A foot rocks this part through 48° to put a trailer jack's wheel brake on, and back to release it, with at most 300 N. It turns on a fixed 16 mm journal, 75 mm above the ground, under a 22 mm flange that takes its thrust and an M12 nut that a socket must reach. Its inner face lies against a 39 mm hardened plate with two opposite windows, 62° wide and reaching out to 16 mm radius; rocking must push this plate 1.2 mm inward, against 2.3 kN at the end, and leave it there. Two 4 mm pins at 14 mm radius stand 5 mm out of the plate to limit the rock, shoes bring mud and water, and 10,000 pedals are needed a year.

To work both ways, the pedal has two wings, each with its own tread. I draw it from 2 mm S355 sheet and case-harden it, since its ramps slide under load.

The ramps are pressed into the floor, 1.3 mm high at 12 mm radius. They rise over 36°, a slope of about 10°, and the last 12° of rock bring their flat tops onto the plate, so the brake stays on. With grease, ramps and flange need about 10 N m, or 260 N at the middle of a tread, 38 mm out. A dry pedal would exceed the limit.

The floor is the bottom of a cup, wide enough for a socket on the nut. The arms leave it 7 mm further out and are 96 mm long overall, well clear of the ground. Their upper walls reach 29 mm out as treads, and a lower lip stiffens them. Two arc slots 4.6 mm wide take the stop pins.

CAD program (CadQuery, mm):

```python
"""Brake pedal, drawn halfway through its rock: z is the journal's axis and points outward, y points up, and the floor's inner face is at z = 0."""

import cadquery as cq
from math import cos, radians, sin, tan

CAM_HOLE = 16.4
PEG_R = 14
PEG_SLOT = 4.6
CAM_R = 12
LIFT = 1.3
RAMP_W = 3
RAMP_ARC = 36
RAMP_FLANK = 35
PEDAL_L = 96
PEDAL_T = 2
PEDAL_ROCK = 48
PEDAL_FLARE = 14
PEDAL_BEND = 2
PEDAL_BLEND = 4
CUP_D, CUP_H, ARM_Z, ARM_TOP, ARM_BOTTOM, ARM_SLOPE, ARM_RISE = 39, 9, 7, 9.5, 18, 6, 17
TREAD_Z, TREAD_X, LIP_Z = 29, 22, 13
RAMP_TOP = PEDAL_ROCK - RAMP_ARC


def polar(r, angle):
    return r * cos(radians(angle)), r * sin(radians(angle))


def ramp(floor):
    """A helical rise under the pedal's floor; its flat top stands on the hardened plate with the brake on."""
    steps = [(-2 * RAMP_TOP, -0.1), (-RAMP_TOP, LIFT)] + [(turn, LIFT * (1 - turn / RAMP_ARC)) for turn in range(0, RAMP_ARC + 10, 10)]
    narrow = RAMP_W / 2
    wide = narrow + PEDAL_T / tan(radians(RAMP_FLANK))
    sections = []
    for turn, height in steps:
        z = floor - height
        corners = [(CAM_R - narrow, z), (CAM_R + narrow, z), (CAM_R + wide, z + PEDAL_T), (CAM_R - wide, z + PEDAL_T)]
        sections.append(cq.Wire.makePolygon([cq.Vector(*polar(r, turn), h) for r, h in corners], close=True))
    return cq.Workplane(obj=cq.Solid.makeLoft(sections, True))


def arm_outline(reach, top, bottom):
    fall, rise = reach * tan(radians(ARM_SLOPE)), reach * tan(radians(ARM_RISE))
    return [(0, top), (-reach, top - fall), (-reach, rise - bottom), (0, -bottom), (reach, rise - bottom), (reach, top - fall)]


def pedal_form(inset, height=40):
    """The pressing from which the pedal is trimmed: its outside (inset 0) or inside (inset PEDAL_T)."""
    shrink, reach = inset * tan(radians(45 - PEDAL_FLARE / 2)), PEDAL_L / 2 + 1
    top = ARM_TOP - shrink / cos(radians(ARM_SLOPE))
    bottom = ARM_BOTTOM - shrink / cos(radians(ARM_RISE))
    arm_h, cup_h = height - ARM_Z - inset, height - inset
    flare = arm_h * tan(radians(PEDAL_FLARE))
    arms = (  # the two arms
        cq.Workplane("XY", origin=(0, 0, ARM_Z + inset))
        .polyline(arm_outline(reach, top, bottom))
        .close()
        .workplane(offset=arm_h)
        .polyline(arm_outline(reach + flare, top + flare / cos(radians(ARM_SLOPE)), bottom + flare / cos(radians(ARM_RISE))))
        .close()
        .loft(ruled=True)
        .edges("<Z")
        .filter(lambda e: e.Length() > reach / 2)
        .fillet(PEDAL_BEND + PEDAL_T - inset)
    )
    # the cup round the axle's nut
    cup_r = CUP_D / 2 - shrink
    cup = cq.Solid.makeCone(cup_r, cup_r + cup_h * tan(radians(PEDAL_FLARE)), cup_h, cq.Vector(0, 0, inset))
    # the edges where the arms run into the cup
    joint = cq.selectors.BoxSelector((-28, -CUP_D, ARM_Z + inset - 1), (28, CUP_D, height - 1))
    form = (
        arms.union(cq.Workplane(obj=cup))
        .edges(joint)
        .fillet(PEDAL_BLEND + inset)
        .edges("<Z")
        .fillet(PEDAL_BEND + PEDAL_T - inset)
    )
    rise = ramp(inset)
    return form.union(rise).union(rise.rotate((0, 0, 0), (0, 0, 1), 180))


def peg_slots():
    arc = PEDAL_ROCK - 1.6  # the play of the pins gives the rest
    inner, outer = PEG_R - PEG_SLOT / 2, PEG_R + PEG_SLOT / 2
    slots = cq.Workplane("XY")
    for middle in (90, 270):
        start, stop = middle - arc / 2, middle + arc / 2
        slots = (
            slots.moveTo(*polar(inner, start))
            .threePointArc(polar(inner, middle), polar(inner, stop))
            .tangentArcPoint(polar(outer, stop), relative=False)
            .threePointArc(polar(outer, middle), polar(outer, start))
            .tangentArcPoint(polar(inner, start), relative=False)
            .close()
        )
    return slots.extrude(CUP_H)


end = PEDAL_L / 2
plan = (  # a tread at each end
    cq.Workplane("XZ", origin=(0, CUP_D, 0))
    .polyline([(-end, -5), (end, -5), (end, TREAD_Z), (TREAD_X + 5, TREAD_Z), (TREAD_X, CUP_H),
               (-TREAD_X, CUP_H), (-TREAD_X - 5, TREAD_Z), (-end, TREAD_Z)])
    .close()
    .extrude(2 * CUP_D)
    .edges("|Y").edges(">>Z[1]").fillet(8)
    .edges("|Y").edges(">Z").fillet(2)
)
# a lip along the lower edge
lip = cq.Workplane("XY", origin=(0, -CUP_D, LIP_Z)).box(2 * PEDAL_L, CUP_D, TREAD_Z, centered=(True, False, False))
cam_hole = cq.Workplane("XY", origin=(0, 0, -CUP_H)).circle(CAM_HOLE / 2).extrude(2 * CUP_H + TREAD_Z)

result = (
    pedal_form(0)
    .cut(pedal_form(PEDAL_T))
    .intersect(plan)
    .cut(lip)
    .cut(cam_hole)
    .cut(peg_slots())
)
```
